This cross rail joins the two front corner posts of a welded cargo frame and holds the top of a camera mast. Datum: the midpoint between the posts' axes, at the height of the joints; x runs across, y forward and z up.

- Posts: vertical aluminium tubes, 35 mm in diameter, at x = ±460.
- Mast clamps: 25 mm wide, at x = ±86, for a level, straight 30 mm tube with its axis at y = 16, z = 11.
- Two 30 mm uprights meet the rail from below at x = ±251, on that same line.

When the vehicle jolts, each clamp pushes with 400 N to the front or rear. The frame is aged after welding. It stands outdoors. 40 a year.

The clamps fix the diameter at 30 mm and want a straight seat that lies 16 mm ahead of the posts' line and 11 mm above it. So the rail is straight in the middle and bends back to the posts at both ends. I put the bends at x = ±295. The uprights end at 266 mm, so they too meet straight tube. Each bend is only about 7°, at a radius of 60 mm.

The wall is 2.5 mm. If the posts alone held the rail, it would see 400 N x 374 mm = 150 Nm, or 109 MPa in 6061. The uprights lower that.

The tube is bent in temper T4, solution-treated but not yet aged, and then coped to the posts. The copes are 0.5 mm wider than the post and bed on its near side, which leaves a tight joint to weld. Ageing with the frame then brings it close to T6. An annealed tube won't do: ageing leaves it soft, with a yield of about 55 MPa.

The part in OpenSCAD (millimetres):

```openscad
// Upper front rail, in the vehicle's coordinates: the brief's datum lies at (0, -460, 1016), and y runs to the rear.

$fn = 96;
eps = 0.01;

RAIL_X = 460;
TUBE_D = 30;
TUBE_WALL = 2.5;
BEND_R = 60;
// a notch is this much larger in radius than the tube that it meets, beds on it, and stops short of its axis
NOTCH_PLAY = 0.25;
NOTCH_SEAT = 0.22;
NOTCH_SHORT = 6;
POST_Y = -460;
POST_D = 35;
BOW_X = 295;  // the front rails are straight between these places
BOW = [1016, -476, 1027];  // height at the posts; y and z of the middle
BEND_STEPS = 8;

knee = [BOW_X, BOW[1], BOW[2]];
post = [RAIL_X, POST_Y, BOW[0]];
leg = post - knee;
rise = norm([leg[1], leg[2]]);
bend = atan2(rise, leg[0]);
tilt = atan2(leg[2], leg[1]);  // the plane of the bow, about x

// The centre line of a front rail, which stops short of the posts' axes.
// Each station is [x, y, heading] in the plane of the bow.
function half_bow(extra) =
    let (
        bend_x = BOW_X - BEND_R * tan(bend / 2),
        run = norm(leg) - (NOTCH_SHORT + 2) + extra
    )
    concat(
        [for (i = [0 : BEND_STEPS])
            let (a = bend * i / BEND_STEPS)
            [bend_x + BEND_R * sin(a), BEND_R * (1 - cos(a)), a]],
        [[BOW_X + run * cos(bend), run * sin(bend), bend]]
    );

function bow_path(extra) =
    let (half = half_bow(extra), n = len(half))
    concat(
        [for (i = [n - 1 : -1 : 0]) [-half[i][0], half[i][1], -half[i][2]]],
        half
    );

// A rod along straight runs between the corners, with one bend radius.
module bent_rod(d, extra = 0) {
    path = bow_path(extra);
    n = $fn;
    last = len(path) - 1;
    points = [
        for (s = path, i = [0 : n - 1])
            let (
                across = d / 2 * cos(360 * i / n),
                up = d / 2 * sin(360 * i / n)
            )
            [s[0] - across * sin(s[2]), s[1] + across * cos(s[2]), up]
    ];
    sides = [
        for (k = [0 : last - 1], i = [0 : n - 1])
            let (j = (i + 1) % n)
            [k * n + i, (k + 1) * n + i, (k + 1) * n + j, k * n + j]
    ];
    caps = [
        [for (i = [0 : n - 1]) i],
        [for (i = [n - 1 : -1 : 0]) last * n + i]
    ];
    polyhedron(points = points, faces = concat(sides, caps), convexity = 4);
}

module bent_tube(d, wall) {
    difference() {
        bent_rod(d);
        bent_rod(d - 2 * wall, eps);
    }
}

// Copes a tube to others of diameter d, which lie along z.
module notch(d) {
    for (s = [-1, 1])
        translate([s * (RAIL_X + NOTCH_SEAT), POST_Y, BOW[0]])
            cylinder(r = d / 2 + NOTCH_PLAY, h = 4 * d, center = true);
}

difference() {
    translate([0, BOW[1], BOW[2]])
        rotate([tilt, 0, 0])
            bent_tube(TUBE_D, TUBE_WALL);
    notch(POST_D);
}
```
